A folding handle on a blown drawing tube needs a mount that holds its two pivot pins.

The datum is the middle of a rib's flat top. The rib runs lengthwise, is 18 mm wide at the top before its 4 mm corner rounding, and has sides sloping out at 20 degrees. The tube's wall starts 7 mm below the top. The rib is hollow, with a 2 mm wall, and cannot be reached from inside; there is room for a fixing to project 7.6 mm behind the outer face.

The handle's pins lie on an axis 6 mm above the rib and point at each other. Each is 7 mm in diameter and ends in a 9 mm head, 37.5 to 39.5 mm from the middle. The handle's legs start 45.25 mm out and swing past 90 degrees both ways.

The hand pulls with 200 N, outward or along the tube. Outdoors, frost included; 50,000 a year.

The mount must trap two headed pins without extra parts. I open the pivot seats toward the rib: the handle drops in from below, and fixing the base down closes them. This also lets a plain mould core form the seats, with no slides.

Each seat is 7.5 mm wide for the 7 mm pin. A deeper pocket takes the head, and the 5 mm of lug outside it holds the head against a lengthwise pull.

The base is injection moulded in impact PP, 90 mm long, with a 3 mm plate. Skirts 7 mm deep straddle the rib, stop the base turning and stiffen it.

Two countersunk 4 mm blind rivets sit 24 mm either side of the middle, since only the outside can be reached. An outward 200 N puts 100 N on each lug, 18.5 mm beyond its rivet. That is 1.85 N m, or about 17 MPa at the rivet section.

The part in CadQuery (millimetres):

```python
"""Handle base."""

import math
import cadquery as cq

RIB_W = 18
RIB_DRAFT = 20
PIVOT_H = 6
HUB_D = 11
BASE_L, LUG_D, LUG_L, PLATE_T, SKIRT_H = 90, 12, 10.5, 3, 7
SKIRT_T = 2.5
PIN_D, PIN_L, PLAY = 7, 7.5, 0.25
PIN_HEAD, PIN_HEAD_L = 9, 2  # heads in pockets of the lugs keep a lengthwise pull from spreading the bow
BASE_RIVET = 24  # from the base's middle
RIVET_HOLE = 4.1
RIVET_HEAD = 8.4
DRAFT, SHUT_DRAFT = 1.5, 3  # on moulded walls, and where steel shuts on steel


def tan(degrees):
    return math.tan(math.radians(degrees))


def base_ends():
    """What lies between the handle base's two drafted ends."""
    height = SKIRT_H + PIVOT_H + HUB_D
    bottom = BASE_L / 2 + (SKIRT_H + PIVOT_H - HUB_D / 2) * tan(SHUT_DRAFT)
    top = bottom - height * tan(SHUT_DRAFT)
    return (
        cq.Workplane("XZ", origin=(0, RIB_W, 0))
        .polyline([(-bottom, -SKIRT_H), (bottom, -SKIRT_H), (top, height - SKIRT_H), (-top, height - SKIRT_H)])
        .close()
        .extrude(2 * RIB_W)
    )


def hood(width, start, lean):
    """A round-topped block about the pivot, from x = start out past the base's end."""
    foot = width / 2 + PIVOT_H * tan(DRAFT)
    end, top = BASE_L / 2 + LUG_L, PIVOT_H + width
    side = (
        cq.Workplane("XZ", origin=(0, width, 0))
        .polyline([(start - PIVOT_H * tan(lean), 0), (end, 0), (end, top), (start + width * tan(lean), top)])
        .close()
        .extrude(2 * width)
    )
    return (
        cq.Workplane("YZ")
        .moveTo(-foot, 0)
        .lineTo(foot, 0)
        .lineTo(width / 2, PIVOT_H)
        .threePointArc((0, PIVOT_H + width / 2), (-width / 2, PIVOT_H))
        .close()
        .extrude(BASE_L)
        .intersect(side)
        .mirror("YZ", union=True)
    )


inside, flare, tip = RIB_W / 2 + PLAY, SKIRT_H * tan(RIB_DRAFT), BASE_L / 2 - PIN_L

# corners (y, z, radius) of half the section
corners = [(0, 0, 0), (inside, 0, 2), (inside + flare, -SKIRT_H, 0), (inside + flare + SKIRT_T - 0.5, -SKIRT_H, 0),
           (inside + flare + SKIRT_T - 0.55, 1.5 - SKIRT_H, 2), (inside + SKIRT_T, PLATE_T, 1.5), (0, PLATE_T, 0)]
base = (
    cq.Workplane("YZ", origin=(-BASE_L, 0, 0))
    .polyline([corner[:2] for corner in corners])
    .close()
    .extrude(2 * BASE_L)
)
for y, z, radius in corners:
    if radius:
        base = base.edges(cq.selectors.NearestToPointSelector((0, y, z))).fillet(radius)

base = (
    base.mirror("XZ", union=True)
    .union(hood(LUG_D, BASE_L / 2 - LUG_L, DRAFT))
    .cut(hood(PIN_HEAD + 2 * PLAY, tip - 2 * PLAY, DRAFT))  # pockets for the pins' heads
    .union(hood(LUG_D, tip + PIN_HEAD_L + 2 * PLAY, -DRAFT))  # the walls that the heads bear on
    .cut(hood(PIN_D + 2 * PLAY, tip, DRAFT))  # pivot seats, open toward the rib
    .intersect(base_ends())
    .copyWorkplane(cq.Workplane("XY", origin=(0, 0, PLATE_T)))
    .pushPoints([(-BASE_RIVET, 0), (BASE_RIVET, 0)])
    .cskHole(RIVET_HOLE, RIVET_HEAD, 120)
)

result = base
```
